- Fixed shaft of a robot arm's shoulder. The upper arm and a separate lever both swing on it.
- It hangs between two steel cheeks, 140 mm apart inside and 10 mm thick, with Ø20 holes reamed in line. The cheeks are welded to a column and must not be pulled together.
- It carries four ball bearings, 35 × 62 × 14, with spacers between them. The stack is 125 mm long and begins 5 mm from the near cheek. All inner rings are clamped together before the shaft goes into the fork.
- The arm must lift out of the fork, with shaft and bearings, without spreading the cheeks.
- Radial load up to 5 kN; slow swinging, indoors.
- Yearly need: one.

The shaft can't pass through Ø20 holes with 35 mm bearings on it, so it ends inside the cheeks, and a shoulder screw enters each end from outside. It is turned from C45, with Ø20 sockets and M16 threads for those screws.

A Ø41 head, 5 mm thick, starts the stack and touches only the inner ring. An M35 × 1.5 thread at the other end takes a locknut, with an undercut so that the nut reaches the last bearing.

At 139 mm the shaft is 1 mm shorter than the fork. The near socket is 11 mm deep, so its screw bottoms on nothing and draws the head against the cheek. The far socket is 8 mm deep: there the screw seats on its own shoulder and slides in its cheek, which is never pulled inward.

With 5 kN at mid-span the moment is 175 N·m. The Ø35 section with its Ø14 bore sees 43 MPa.

CAD program (OpenSCAD, mm):

```openscad
// Shoulder shaft. z = 0 is midway between the cheeks; the near cheek's inner face is at z = -70.

$fn = 96;
eps = 0.01;

PITCH = 2;
SHOULDER_SCREW = [16, 22, 30, 14];  // ISO 7379: thread, its length, head and its height
LEAD_IN = 0.5;
SHOULDER_NUT = [35, 1.5, 52, 8, 43.5];
COLUMN_D = 140;
FORK = COLUMN_D / 2;
CHEEK_T = 10;
SHOULDER_BOLT = [20, 20];
FORK_PLAY = 1;  // between a shaft and its far cheek, and under the far bolt's head
SPACER_D = 41;
SPACER_T = 5;
SHOULDER_NUT_Y = FORK - FORK_PLAY - 1 - SHOULDER_NUT[3];

half = FORK;
cheek = CHEEK_T;
head_d = SPACER_D;
nut_z = SHOULDER_NUT_Y;

d = SHOULDER_NUT[0];
end = half - FORK_PLAY;
shoulder = SHOULDER_BOLT[0];
length = SHOULDER_BOLT[1];
size = SHOULDER_SCREW[0];
thread_l = SHOULDER_SCREW[1];

// A hole down from z = 0, with an optional chamfer at its mouth.
module bore(d, depth, lead = 0) {
    translate([0, 0, -depth])
        cylinder(d = d, h = depth + eps);
    if (lead > 0)
        rotate_extrude()
            polygon([
                [0, -lead], [d / 2, -lead], [d / 2 + lead, 0],
                [d / 2 + lead, eps], [0, eps]
            ]);
}

// The shoulder's seat and the thread's hole beyond it.
module bolt_hole(depth) {
    bore(shoulder, depth, LEAD_IN);
    bore(size, depth + thread_l + 3);
}

module shaft() {
    rotate_extrude()
        polygon([
            [(size - PITCH) / 2, -half],
            [head_d / 2 - 1, -half],
            [head_d / 2, 1 - half],
            [head_d / 2, SPACER_T - half - 0.3],
            [head_d / 2 - 0.3, SPACER_T - half],
            [d / 2, SPACER_T - half],
            [d / 2, nut_z - 2],
            [(d - 2.2) / 2, nut_z - 2],
            [(d - 2.2) / 2, nut_z + 1],
            [d / 2, nut_z + 1],
            [d / 2, end - 1],
            [d / 2 - 1, end],
            [(size - PITCH) / 2, end]
        ]);
}

difference() {
    shaft();
    translate([0, 0, -half])
        rotate([180, 0, 0])
            bolt_hole(length - cheek + 1);
    translate([0, 0, end])
        bolt_hole(length - cheek - 2 * FORK_PLAY);
}
```
